This plate lies under the four arm roots of a small quadcopter and runs forward beneath its nose camera. Measured in millimetres from the centre of the controller stack, with y towards the tail, M3 screws pass through it at (±15.25, ±15.25) for the stack, (±25.9, −18.9) and (±21.4, 20.1) for the arms, (±16.4, 28.0) for two rear standoffs, and (±12, −28.5) and (±12, −70.5) for the nose standoffs. Two upright camera plates, 1.5 mm thick at x = ±10.25, each set 4 mm long tabs into it at y = −59.5 and −37.3. At full thrust a rear arm loads its root with 1.4 N m. The aircraft flies outdoors and must be light, carbon-fibre sheet cannot be had, and 4,000 plates are needed a year.

The plate must grip the arm roots and hold many holes in exact places at little mass. I take 2 mm phenolic laminate, a quarter lighter than glass-epoxy, and drill and rout it in one set-up so that the hole pattern stays true.

The outline follows the screws. It is 64 mm wide at the front roots and ends in two lobes at the rear ones, which keeps the arm screws 6 mm, two diameters, from the edge. Between the lobes it is cut back to y = 20, since nothing is fastened there.

The nose narrows to about 34 mm. Two windows, 12 mm wide and 13 and 17 mm long, lighten it, with a 5 mm bar left between them. The tab slots are 1.6 × 4.05 mm and run out sideways at the corners, because a round cutter would otherwise leave radii that foul square tabs. The foremost holes are only 4.6 mm from the edge, a weak place in a crash.

CAD program (CadQuery, mm):

```python
"""Bottom plate."""

import cadquery as cq

PLATE = 2
SIDE_T = 1.5
M3_HOLE = 3.2
STACK = 30.5  # flight stack standard: M3 on a 30.5 square
FRONT_ANGLE = -19
REAR_ANGLE = 43
FRONT_ARM = cq.Location((STACK / 2, -STACK / 2, 0), (0, 0, 1), FRONT_ANGLE)
REAR_ARM = cq.Location((STACK / 2, STACK / 2, 0), (0, 0, 1), REAR_ANGLE)
FRONT_BOLT, REAR_BOLT, REAR_POST = (11.3, 0), (7.8, -0.7), (9.5, 8.5)  # the arm screws stand 2 d from the edges of arm and plates
NOSE_POST = (12, -70.5)
CAGE_POST = (12, -28.5)
BOTTOM = [(0, -77.8, 45), (16.5, -74.6, 3), (17.5, -42, 35), (23, -29, 12), (32, -25, 5), (32, -15, 5), (19, -2, 9), (28.5, 15, 6),
          (27, 24, 6), (19, 34, 4), (11.5, 32, 4), (5, 20, 6)]
BOTTOM_WINDOWS = [[(6, -69, 2), (6, -56, 2)], [(6, -51, 2), (6, -34, 2)]]
FPV_W = 19
SIDE_X = FPV_W / 2 + SIDE_T / 2
TAB_Y = (-59.5, -37.3)
TAB_L = 4
TAB_SLOT, SLOT_RELIEF = (SIDE_T + 0.1, TAB_L + 0.05), 0.6


def outline(corners):
    """A flat face through corners (x, y, radius)."""
    face = cq.Sketch().face(cq.Wire.makePolygon([cq.Vector(x, y, 0) for x, y, _ in corners], close=True))
    for x, y, r in corners:
        face = face.reset().vertices(cq.selectors.NearestToPointSelector((x, y, 0))).fillet(r)
    return face.reset()


def flipped(corners):
    return [(-c[0], *c[1:]) for c in corners]


def about_y(half):
    """Corners or holes of both sides, from those at +x."""
    return half + flipped([c for c in half[::-1] if c[0]])


def on_arm(arm, point):
    return (arm * cq.Location((*point, 0))).toTuple()[0][:2]


STACK_HOLES = about_y([(STACK / 2, -STACK / 2), (STACK / 2, STACK / 2)])
BOLT_HOLES = about_y([on_arm(FRONT_ARM, FRONT_BOLT), on_arm(REAR_ARM, REAR_BOLT)])
NOSE_POSTS = about_y([NOSE_POST])
CAGE_POSTS = about_y([CAGE_POST])
ARM_POSTS = about_y([on_arm(REAR_ARM, REAR_POST)])
TAB_PLACES = about_y([(SIDE_X, y) for y in TAB_Y])


def tab_slot():
    """Takes a side plate's square tab: the cutter runs out sideways at the four corners."""
    x, y = TAB_SLOT[0] / 2, TAB_SLOT[1] / 2
    r = SLOT_RELIEF
    return (
        cq.Workplane("XY")
        .moveTo(-x, y)
        .lineTo(x, y)
        .threePointArc((x + r, y - r), (x, y - 2 * r))
        .lineTo(x, -y + 2 * r)
        .threePointArc((x + r, -y + r), (x, -y))
        .lineTo(-x, -y)
        .threePointArc((-x - r, -y + r), (-x, -y + 2 * r))
        .lineTo(-x, y - 2 * r)
        .threePointArc((-x - r, y - r), (-x, y))
        .close()
        .extrude(PLATE)
    )


plate = cq.Workplane("XY").placeSketch(outline(about_y(BOTTOM))).extrude(PLATE)
for w in BOTTOM_WINDOWS:
    plate = plate.cut(cq.Workplane("XY").placeSketch(outline(about_y(w))).extrude(PLATE))

holes = (
    cq.Workplane("XY")
    .pushPoints(STACK_HOLES + BOLT_HOLES + NOSE_POSTS + CAGE_POSTS + ARM_POSTS)
    .circle(M3_HOLE / 2)
    .extrude(PLATE)
)
plate = plate.cut(holes)

slot = tab_slot()
for x, y in TAB_PLACES:
    plate = plate.cut(slot.translate((x, y, 0)))

result = plate
```
